- Two of these hold a flat sample, 40 mm across and 1 mm thick, on a round holder that is also used upside down in a vacuum coater.
- Datum: the holder's centre and its flat face. An M3 thread for each clip lies 34 mm out; the screw's head is 5.7 mm across. The holder ends at 40 mm.
- Each should press with 1 to 2 N, well inside the sample's edge, and touch nothing at the edge itself. A steel sample of that size weighs about 0.1 N.
- The sample is slid under by hand, often, and must not be scratched.
- Whatever the clip covers stays uncoated, so keep it narrow.
- Conditions: 1e-6 mbar, glow discharge, radiant heat from the source.
- Quantity: 200 a year.

A leaf spring does this with one screw. I cut it from hard 301 strip, 0.3 mm thick and 7 mm wide, and bend it in a press brake; at 200 a year a stamping tool would not pay. The bends have an inside radius of 1.5 mm, five thicknesses, because hard strip cracks when it is bent sharply.

The foot lies flat round the screw. The leaf then rises to 1.4 mm at 22 mm radius, passes over the sample's edge at 20 mm, and comes down to touch at 12 mm. Its last 4 mm turn up again, so it bears on the sample with a rounded bend and not with its cut end.

Unloaded, the contact lies about 0.25 mm below the holder's face, so a 1 mm sample lifts it by 1.25 mm. With 19 mm free from the screw's head, the force is 3 × 193,000 × 0.0158 × 1.25 / 19³ = 1.7 N. The bending stress is 1.7 × 19 / 0.105 = 308 MPa, which hard 301 takes without setting.

Tumbling removes the burrs.

The model, in build123d:

```python
"""Specimen clip."""

from build123d import *

X = Vector(1, 0, 0)
Z = Vector(0, 0, 1)
CUT = Mode.SUBTRACT
SHEET = 1.52
CLEAR = {2: 2.4, 3: 3.4, 4: 4.5, 5: 5.5, 6: 6.6, 8: 9, 10: 11}
FINGER_T = 0.3
FINGER_R = 34
FINGER_TIP = 12


def aim(at, way=Z):
    """A place whose z axis points along way; its x axis stays level."""
    way = Vector(way).normalized()
    return Location(Plane(origin=Vector(at), x_dir=X if abs(way.Z) > 0.999 else Z.cross(way), z_dir=way))


def spread(spots, way=Z, on=Location()):
    return [on * aim(spot, way) for spot in spots]


def holes(d, depth, spots, way=Z):
    with Locations(*spread(spots, way)):
        Cylinder(d / 2, depth, align=(Align.CENTER, Align.CENTER, Align.MIN), mode=CUT)


def outline(plane, points, length, radii=(), mode=Mode.ADD):
    """Extrudes a polygon whose corners are rounded by radii."""
    extrude(profile(plane, points, radii), length, dir=plane.z_dir, mode=mode)


def profile(plane, points, radii=()):
    with BuildSketch(plane) as sketch:
        Polygon(*points, align=None)
        for point, r in zip(points, radii):
            if r:
                fillet(sketch.vertices().sort_by_distance((*point, 0))[0], r)
    return sketch.sketch


def inset(line, t):
    """The open polyline that runs t to the left of line."""
    ways = [(Vector(b) - Vector(a)).normalized() for a, b in zip(line, line[1:])]
    lefts = [Z.cross(way) for way in (ways[0], *ways, ways[-1])]
    moved = [Vector(p) + (a + b) * (t / (1 + a.dot(b))) for p, a, b in zip(line, lefts, lefts[1:])]
    return [(p.X, p.Y) for p in moved]


def sheet_section(line, t, bend=1):
    """Points and radii of sheet that lies to the left of line, bent to an inside radius of bend thicknesses."""
    turns = [(Vector(b) - Vector(a)).cross(Vector(c) - Vector(b)).Z > 0 for a, b, c in zip(line, line[1:], line[2:])]
    near = [0, *((bend + 1 if left else bend) * t for left in turns), 0]
    far = [0, *((bend if left else bend + 1) * t for left in turns), 0]
    return [*line, *inset(line, t)[::-1]], [*near, *far[::-1]]


def folded(along, line, start, end, t=SHEET, bend=1):
    """Folded sheet from start to end along an axis; line is (y, z) along X, (x, z) along Y, (x, y) along Z."""
    plane = {"X": Plane.YZ.offset(start), "Y": Plane.XZ.offset(-end), "Z": Plane.XY.offset(start)}[along]
    points, radii = sheet_section(line, t, bend)
    outline(plane, points, end - start, radii)


line = [(FINGER_TIP - 4, 1.2), (FINGER_TIP, -0.3), (FINGER_R - 12, 1.4), (FINGER_R - 5, 0), (FINGER_R + 4, 0)]
with BuildPart() as piece:
    folded("Y", line, -3.5, 3.5, FINGER_T, 5)
    holes(CLEAR[3], FINGER_T, [(FINGER_R, 0)])

result = piece.part
```
